- Job: takes 320 W from a processor's lid and passes it to five heat pipes in a tower cooler.
- Datum: centre of the lid's top, z up. The lid is 75.4 (x) × 72 (y).
- Pipes: 6 mm, along x, axes at z = 8.5 and y = 0, ±6.5, ±13. They are straight from x = -24 to 24 and bend upward beyond. Along the straight, no air may lie between them and this part, and a cover closes their upper halves from z = 8.5 up.
- Mounting plate: aluminium, nickel plated, from z = 4 to 8.5, with a window of 76 × 35 and corner radius 2. It presses this part down with 936 N and is located by it within 0.2 each way.
- Keep clear of six screw clips under the plate, 9 across, at (±52, ±25) and (0, ±41.5).
- The face on the lid must be flat within 0.02 cold, once everything is joined.
- 20,000 a year.

The heat has to spread from the lid into five pipes, so this is copper, sawn from flat bar, milled and nickel plated.

A flange of 78 × 66 × 4 lies under the plate and takes its push on strips 15.5 wide along the window. It stays 4 clear of the nearest screw clips, but leaves 3 mm of the lid bare along two edges.

A pad of 75.6 × 34.6 rises through the window with 0.2 play all round and ends flush with the plate at 8.5. Five half-round grooves of 6.1 leave 0.05 round each pipe for solder over the middle 48 and suit a ball mill, which runs straight through. In the last 13.8 at each end the pipes rise out of them, so little heat passes there directly. Under them 5.45 of copper remains to spread the heat.

Copper soldered to aluminium bows on cooling. The contact face is therefore fly-cut last, on the joined base, with 0.5 left on for it.

The model, in OpenSCAD:

```openscad
// Contact block.

$fn = 96;

BLOCK_L = 78;  // flange of the contact block, cut flat after soldering
BLOCK_W = 66;
BLOCK_T = 4;
PLATE_T = 4.5;
WINDOW_L = 76;
WINDOW_W = 35;
WINDOW_R = 2;
SOLDER = 0.05;  // gap that the solder fills
PAD_L = WINDOW_L - 0.4;  // the block's grooved pad fills the window, which locates it
PAD_W = WINDOW_W - 0.4;
PIPE_D = 6;
PIPE_PITCH = 6.5;
GROOVE_D = PIPE_D + 2 * SOLDER;
GROOVES = [for (k = [-2:2]) k * PIPE_PITCH];

module pad() {
    linear_extrude(BLOCK_T + PLATE_T)
        offset(r = WINDOW_R)
            offset(delta = -WINDOW_R)
                square([PAD_L, PAD_W], center = true);
}

module grooves() {
    for (y = GROOVES)
        translate([0, y, BLOCK_T + PLATE_T])
            rotate([0, 90, 0])
                cylinder(d = GROOVE_D, h = BLOCK_L, center = true);
}

module block() {
    difference() {
        union() {
            translate([-BLOCK_L / 2, -BLOCK_W / 2, 0])
                cube([BLOCK_L, BLOCK_W, BLOCK_T]);
            pad();
        }
        grooves();
    }
}

block();
```
